- Closes either end of a belt axis and carries its pulley. 1200 a year.
- Datum: z = 0 on the rail's end, x = 0 at mid-width, y = 0 on the pulley axis, front negative.
- Rail: M5 threads at x = ±11, y = -2 and 24; 4 mm dowels at x = ±18.5, y = -0.2, standing out 4 mm; back face at y = 33.
- Pulley axis at z = 35. Flanges 36 mm, 32 mm over the hubs. Bearings 32 × 9, inner faces at x = ±18, each kept in by a 1.2 mm ring outside it.
- Belt: 25 mm wide, from 13.3 to 16.9 mm each side of y = 0.
- Motor mount: seats at x = 30 or -30, with a 32 mm spigot 1.5 mm long and M5 screws on a 40 mm square.
- Buffer: M4 stud, 6 mm long, at y = -24.
- Cover: seats at z = 69 and on a 45° front slope; M3 at x = ±23.5, y = -2 and 27.
- Loads: belt 880 N; buffer 1500 N away from the rail.

Two bearings have to share one axis, so I bore both cheeks straight through at 32 H7. With no shoulder in the bore, each bearing stops on the shaft inside and on a ring outside. The same bores centre the motor mount, on whichever side it goes.

I mill the housing from 6061-T6. At 1200 a year a casting die is hard to repay, and these bores would need machining anyway.

The pocket is 34 mm wide, 1 mm clear of the pulley each side, which leaves 13 mm cheeks for bearing, ring and spigot. It opens at the end, so the pulley drops in. Two 32 × 7 mm windows let the belt through the 10 mm floor.

One dowel gets a round hole and the other a 5 mm slot, so their spacing can't bind.

The buffer's blow tips the housing about its back edge. The front M5 pair then takes about 1.15 kN each, well within an M5.

The model, in CadQuery:

```python
"""End housing. z = 0 is the face on the rail."""

import cadquery as cq
from math import radians, tan

SIDES = (1, -1)
PITCH = {3: 0.5, 4: 0.7, 5: 0.8, 6: 1, 8: 1.25}
CLEARANCE = {3: 3.4, 4: 4.5, 5: 5.5, 6: 6.6, 8: 9}
TAP_RUN = 2  # pitches of core hole under a blind thread
REAM_RUN = 0.5  # drilled beyond a blind reamed hole
LEAD_IN = 0.4
BEARING_D = 32
BEARING_W = 9
BEARING_X = 18  # inner face
CLIP_X = BEARING_X + BEARING_W
BORE_GROOVE_D = 33.7
BORE_GROOVE_W = 1.3
RAIL_BACK = 33
PORTS = [(s * 11, y) for s in SIDES for y in (-2, 24)]  # screw ports
DOWELS = [(s * 18.5, -0.2) for s in SIDES]
DOWEL_D = 4
DOWEL_DEPTH = 6
DOWEL_PLAY, DOWEL_SLOT_L = 0.02, 5  # the housing takes one dowel in a hole and the other in a slot
HOUSING_W, HOUSING_FRONT, HOUSING_L, HOUSING_CHAMFER, AXLE_Z = 60, -29, 69, 16, 35
FLUTE_X, FLUTE_W, FLUTE_DEPTH = 15, 11, 1
POCKET_W, POCKET_FRONT, POCKET_BACK, POCKET_R, FLOOR_T = 34, -22.5, 29.5, 7.5, 10
WINDOW_Y, WINDOW_L, WINDOW_W = 15, 32, 7  # the belt's ways through the floor
MOUNT_SQUARE, MOUNT_THREAD = 40, 9
COVER_BEND_R = 3
COVER_SCREWS = [(s * 23.5, y) for s in SIDES for y in (-2, 27)]
BUFFER_Y = -24
BUFFER_THREAD = 7.5
SMALL_THREAD = 7  # depth of M3 threads


def bore(face, d, depth):
    return face.circle(d / 2).extrude(-depth)


def blind_thread(face, d, depth):
    return bore(face, d, depth).union(bore(face, d - PITCH[d], depth + TAP_RUN * PITCH[d]))


def dowel_hole(point, d):
    r, core_r = d / 2, (DOWEL_D - 0.2) / 2
    drilled = DOWEL_DEPTH + REAM_RUN
    return (
        cq.Workplane("XZ", origin=(*point, 0))
        .polyline([
            (0, 0), (r + LEAD_IN, 0), (r, LEAD_IN), (r, DOWEL_DEPTH),
            (core_r, DOWEL_DEPTH), (core_r, drilled), (0, drilled + core_r / tan(radians(59))),
        ])
        .close()
        .revolve(360, (0, 0), (0, 1))
    )


housing = (
    cq.Workplane("YZ")
    .polyline([(HOUSING_FRONT, 0), (RAIL_BACK, 0), (RAIL_BACK, HOUSING_L), (HOUSING_FRONT + HOUSING_CHAMFER, HOUSING_L),
               (HOUSING_FRONT, HOUSING_L - HOUSING_CHAMFER)])
    .close()
    .extrude(HOUSING_W / 2, both=True)
    .edges("|X").edges(">Z").edges("<Y")
    .fillet(COVER_BEND_R)
)
flutes = (
    cq.Workplane("XY")
    .pushPoints([(s * FLUTE_X, HOUSING_FRONT) for s in SIDES])
    .rect(FLUTE_W, 2 * FLUTE_DEPTH)
    .extrude(HOUSING_L)
)
pocket = (
    cq.Workplane("XY", origin=(0, (POCKET_FRONT + POCKET_BACK) / 2, FLOOR_T))
    .rect(POCKET_W, POCKET_BACK - POCKET_FRONT)
    .extrude(HOUSING_L)
    .edges("|Z")
    .fillet(POCKET_R)
)
windows = (
    cq.Workplane("XY")
    .pushPoints([(0, s * WINDOW_Y) for s in SIDES])
    .slot2D(WINDOW_L, WINDOW_W)
    .extrude(FLOOR_T)
)
housing = housing.cut(flutes).cut(pocket).cut(windows)

bearing_bore = cq.Workplane("YZ", origin=(0, 0, AXLE_Z)).circle(BEARING_D / 2).extrude(HOUSING_W / 2, both=True)  # H7
housing = (
    housing.cut(bearing_bore)
    .faces("<X or >X")
    .edges(cq.selectors.RadiusNthSelector(-1))
    .chamfer(LEAD_IN)
)
for s, plane in zip(SIDES, ("YZ", "ZY")):
    mount = cq.Workplane(plane, origin=(s * HOUSING_W / 2, 0, AXLE_Z)).rarray(MOUNT_SQUARE, MOUNT_SQUARE, 2, 2)
    housing = housing.cut(blind_thread(mount, 5, MOUNT_THREAD))
    groove = cq.Workplane(plane, origin=(s * (CLIP_X + BORE_GROOVE_W), 0, AXLE_Z))
    housing = housing.cut(bore(groove, BORE_GROOVE_D, BORE_GROOVE_W))

housing = housing.cut(cq.Workplane("XY").pushPoints(PORTS).circle(CLEARANCE[5] / 2).extrude(FLOOR_T))
housing = housing.cut(dowel_hole(DOWELS[0], DOWEL_D + DOWEL_PLAY))
for wider, depth, taper in ((0, DOWEL_DEPTH, 0), (2 * LEAD_IN, LEAD_IN, 45)):
    slot = (
        cq.Workplane("XY", origin=(*DOWELS[1], 0))
        .slot2D(DOWEL_SLOT_L + wider, DOWEL_D + DOWEL_PLAY + wider)
        .extrude(depth, taper=taper)
    )
    housing = housing.cut(slot)
housing = housing.cut(blind_thread(cq.Workplane("YX", origin=(0, BUFFER_Y, 0)), 4, BUFFER_THREAD))
cover_screws = cq.Workplane("XY", origin=(0, 0, HOUSING_L)).pushPoints(COVER_SCREWS)
housing = housing.cut(blind_thread(cover_screws, 3, SMALL_THREAD))

result = housing
```
